- Rear half of a robot's round head, fixed for good to an ABS support inside it. The face half comes off.
- Heights from the floor, depths from the seam plane between the halves.
- Shape, as half width and depth behind the seam: 60 and 57 mm at 1,293; 89 and 85 at 1,322; 101 and 109 at 1,385; 93 and 100 at 1,434; 62 and 66 at 1,470; closed at 1,484.
- The rear half of the torso's neck, 47 mm in radius, ends at 1,291 mm beneath it. The torso's rear must come off straight back with the head in place.
- The support fills the section from 1,370 to 1,382 mm.
- A 2.9 mm screw enters from each side at 1,376 mm, 9 mm behind the seam.
- A set screw in the neck faces straight back at 1,360 mm and needs a hex key.
- Lights inside must not show through.
- Number needed: 100 a year.

This is a deep bowl with no undercut when drawn straight back from the seam, so I vacuum-form it in ABS. One routed tool is all that a hundred a year can bear. The sheet goes over a raised tool, which makes the inside the exact face, and there the support is bonded.

A 2.5 mm wall is enough for a small double-curved shell with a plate across its middle. The sides lean in 2° from the seam to release from the tool. Black paint inside keeps the lights from glowing through.

The lower edge is cut at 1,292 mm, 1 mm above the neck's end, so that the torso's rear can be pulled out beneath it. A 4 mm hole on each side clears the screws. A 6 mm hole at 1,360 mm admits the key, so the neck's set screw can be loosened with the head closed.

The part in FreeCAD (millimetres):

```python
"""Head back, drawn lying on its seam: Y is the height from the floor, Z the depth behind the seam plane."""

import math
import FreeCAD as App
import Part
from FreeCAD import Vector

THIN_WALL = 2.5
FIT = 0.15
DRAFT, SEAM = 2, FIT / 2  # each half leans in from its seam, and ends just short of it: room for glue, or a hairline where the halves butt
CHIN_Z = 1292
HEAD = [(1282, 30, 32, 29, 2, 0), (1293, 60, 65, 57, 2.05, 0), (1305, 76, 82, 71, 2.1, 0), (1322, 89, 95, 85, 2.15, 0),
        (1345, 97, 103, 98, 2.2, 0), (1385, 101, 107, 109, 2.2, 0), (1412, 99, 104, 107, 2.2, 0), (1434, 93, 97, 100, 2.2, 0),
        (1455, 80, 83, 86, 2.15, 0), (1470, 62, 64, 66, 2.1, 0), (1480, 36, 37, 38, 2, 0), (1484, 5, 5, 5, 2, 0)]
EAR_Z = 1376
EAR_SCREW_Y = 9
EAR_HOLE = 4
GRUB_Z = 1360
KEY_HOLE = 6

# One half's sections: height from the floor, half width, height over the seam, fullness
HEAD_BACK = [(z, half, behind, n) for z, half, ahead, behind, n, bust in HEAD]


def fair(rows):
    """A cubic spline through the rows: the section at any share of the length, and that length."""
    steps = [math.hypot(b[0] - a[0], max(abs(b[1] - a[1]), abs(b[2] - a[2]))) for a, b in zip(rows, rows[1:])]
    run, bends = [0], [[0] * len(rows[0]) for _ in rows]
    for step in steps:
        run.append(run[-1] + step)
    for _ in range(40):
        for k, (g, h) in enumerate(zip(steps, steps[1:]), 1):
            bends[k] = [(6 * ((c - b) / h - (b - a) / g) - g * p - h * q) / (2 * (g + h))
                        for a, b, c, p, q in zip(*rows[k - 1:k + 2], bends[k - 1], bends[k + 1])]
        bends[0], bends[-1] = bends[1], bends[-2]

    def row(share):
        at = share * run[-1]
        k = min(max(sum(r <= at for r in run) - 1, 0), len(steps) - 1)
        t = (at - run[k]) / steps[k]
        return [a + (b - a) * t - steps[k] ** 2 / 6 * t * (1 - t) * ((2 - t) * p + (1 + t) * q)
                for a, b, p, q in zip(*rows[k:k + 2], *bends[k:k + 2])]
    return row, run[-1]


head_row, head_length = fair(HEAD_BACK)


def spot(share, turn):
    v, half, high, n = head_row(share)
    c, s = math.cos(turn), math.sin(turn)
    r = (abs(c) ** n + abs(s) ** n) ** (-1 / n)
    x = r * c * (half - math.tan(math.radians(DRAFT)) * high * r * s)
    return Vector(x, v, high * r * s)


def skin(share, turn, depth):
    """The point at that depth under the skin."""
    point = spot(share, turn)
    if not depth:
        return point
    along = spot(share + 1e-4, turn) - spot(share - 1e-4, turn)
    around = spot(share, turn + 1e-3) - spot(share, turn - 1e-3)
    normal = along.cross(around).normalize()
    centre = Vector(0, head_row(share)[0], 0)
    return point - normal * math.copysign(depth, normal.dot(point - centre))


def section(share, depth, plinth):
    count = 24
    points = [skin(share, math.pi * k / count, depth) for k in range(count + 1)]
    points[0].z = points[-1].z = 0
    if share in (0, 1):  # both ends are flat
        points = [Vector(p.x, points[0].y, p.z) for p in points]
    curve = Part.BSplineCurve()
    curve.interpolate(Points=points, Parameters=[float(k) for k in range(count + 1)])
    corners = [points[-1], points[0]]
    if plinth:
        flare = (points[0] - points[-1]).normalize() * (plinth * math.tan(math.radians(DRAFT)))
        drop = Vector(0, 0, plinth)
        corners[1:1] = [points[-1] - flare - drop, points[0] + flare - drop]
    lines = [Part.LineSegment(a, b).toShape() for a, b in zip(corners, corners[1:])]
    return Part.Wire([curve.toShape(), *lines])


def body(depth=0.0, plinth=0):
    """The solid under the skin from that depth on: half a head on its seam, carried on below it by the plinth."""
    count = min(max(round(head_length / 10), 16), 44)
    sections = [section(k / count, depth, plinth) for k in range(count + 1)]
    return Part.makeLoft(sections, True, False, False, 8)


slab = Part.makeBox(400, 1600 - CHIN_Z, 400 - SEAM, Vector(-200, CHIN_Z, SEAM))
head = body().common(slab)
head = head.cut(body(THIN_WALL, 10))
head = head.cut(Part.makeCylinder(EAR_HOLE / 2, 800, Vector(-400, EAR_Z, EAR_SCREW_Y), Vector(1, 0, 0)))
head = head.cut(Part.makeCylinder(KEY_HOLE / 2, 800, Vector(0, GRUB_Z, -400)))  # a key reaches the neck's set screw here

result = head
Part.show(result)
```
